In a five-bar drawing linkage this link joins an elbow to the wrist, 60 mm apart. It moves in its own plane, between an upper arm above it and a second forearm below.

- Elbow: an M3 screw comes down through the upper arm's bearing and a spacer, and must clamp the bearing's inner ring to this link. A thin locking nut fits underneath.
- Wrist: this link holds a flanged ball bearing, 7 mm outside and 3 mm wide, flange 8.1 × 0.8 mm, entered from above. A 0.3 mm shim lies between its inner ring and the forearm below, which must not rub.
- Load: the 30 mm upper arm is driven with up to 0.18 N·m, so 6 N across its end. It meets this link at 45° at worst, which makes 8.5 N along the link.
- Low mass matters, since the link is swung back and forth.
- The year's need is 1,000.

A force of 8.5 N asks little of any metal, so the bearing sets the thickness. It has 2.2 mm below its flange. In a 2 mm sheet it stands 0.2 mm proud, and with the 0.3 mm shim the two forearms pass 0.5 mm apart. A sheet thicker than 2.5 mm would touch the forearm below.

The link is laser-cut from 5052, 7 mm wide between round ends of 5.3 mm radius. That leaves 1.8 mm of wall around the bearing seat.

The elbow hole is tapped M3, so the screw clamps the inner ring against the link itself. Two millimetres hold only four turns of thread, and the nut underneath locks them.

The wrist seat is reamed for a press fit, with a lead-in on top. Tapping and reaming share one jig, which holds the 60 mm between the axes.

CAD program (build123d, mm):

```python
"""Plain forearm."""

from functools import cache
from build123d import *

SHEET = 2
M3 = 3
BEARING_D = 7
SEAT_D = BEARING_D - 0.012
LEAD_IN = 0.3
END_R = 5.3
FOREARM_L = 60
FOREARM_W = 7


def plain_forearm_outline():
    with BuildSketch() as outline:
        Rectangle(FOREARM_L, FOREARM_W, align=(Align.MIN, Align.CENTER))
        with Locations((0, 0), (FOREARM_L, 0)):
            Circle(END_R)
        fillet(outline.vertices().filter_by(lambda v: abs(abs(v.Y) - FOREARM_W / 2) < 0.01), 2)
    return outline.sketch


@cache
def make_plain_forearm():
    with BuildPart() as forearm:
        extrude(plain_forearm_outline(), SHEET)
        Hole(M3 / 2)
        with Locations((FOREARM_L, 0, SHEET)):
            CounterSinkHole(SEAT_D / 2, SEAT_D / 2 + LEAD_IN, SHEET, 90)
    return forearm.part


result = make_plain_forearm()
```
